Three fans in a row cool the bare wire ends at each side of a foam cutter's portal. They sit on a thin upright plate, 1,020 mm high, which this part has to carry.

- Plate: about 5 kg with fans, four 4.5 mm holes along one edge at ±150 and ±450 mm from its middle.
- Two horizontal arms from the portal's column support this part at ±470 mm; they are welded and cut to length to suit.
- Gap between column and fan plate: 108 mm. Depth free in front of the fans: 80 mm.
- On one side of the machine, two 11 mm motor cables must rise along the same line, protected from knocks.
- The fan plate comes off for cleaning.
- Both sides use the same part; 80 a year.

The cables settle the section: a tube can carry the fans and shield the cables in one. It is S235 rectangular tube, 50.8 x 38.1 mm, with a 4 mm wall. The clear inside is 42.8 x 30.1 mm, enough for two 11 mm cables side by side, and both ends stay open for them.

Its length equals the plate's, 1,020 mm, so the plate's edge is backed from end to end.

The outer face has four M4 threads at ±150 and ±450 mm, drilled and tapped in a jig. A 4 mm wall gives them a length equal to their diameter, so no nuts are needed inside, where the cables lie. The 5 kg load is slight, and the arms hold the post close to both ends.

CAD program (FreeCAD, mm):

```python
"""Fan post."""

import FreeCAD as App
import Part
from FreeCAD import Vector

WALL_DEPTH = 8  # a hole through one wall of a tube; a tapped wall is as thick as its thread is wide
SQUARE, SMALL = 50.8, 38.1
FAN_PLATE_L = 1020
FAN_POST_HOLES = (-450, -150, 150, 450)
X = Vector(1, 0, 0)


def rounded_bar(dx, dy, dz, radius):
    """A bar about the origin, with its long edges rounded."""
    bar = Part.makeBox(dx, dy, dz, Vector(-dx / 2, -dy / 2, -dz / 2))
    return bar.makeFillet(radius, [e for e in bar.Edges if e.BoundBox.ZLength > dz / 2])


def tube(dx, dy, dz, wall):
    """Feature: a length of rectangular tube about the origin."""
    outer = rounded_bar(dx, dy, dz, 1.5 * wall)
    inner = rounded_bar(dx - 2 * wall, dy - 2 * wall, dz, wall / 2)
    return outer.cut(inner)


def drill(shape, points, way, d, depth):
    """Feature: holes that enter at points and run along way. Holes of a thread's size are tapped."""
    return shape.cut([Part.makeCylinder(d / 2, depth, p, way) for p in points])


post = tube(SQUARE, SMALL, FAN_PLATE_L, 4)
post = drill(post, [Vector(SQUARE / 2, 0, z) for z in FAN_POST_HOLES], X * -1, 4, WALL_DEPTH)

result = post
Part.show(result)
```
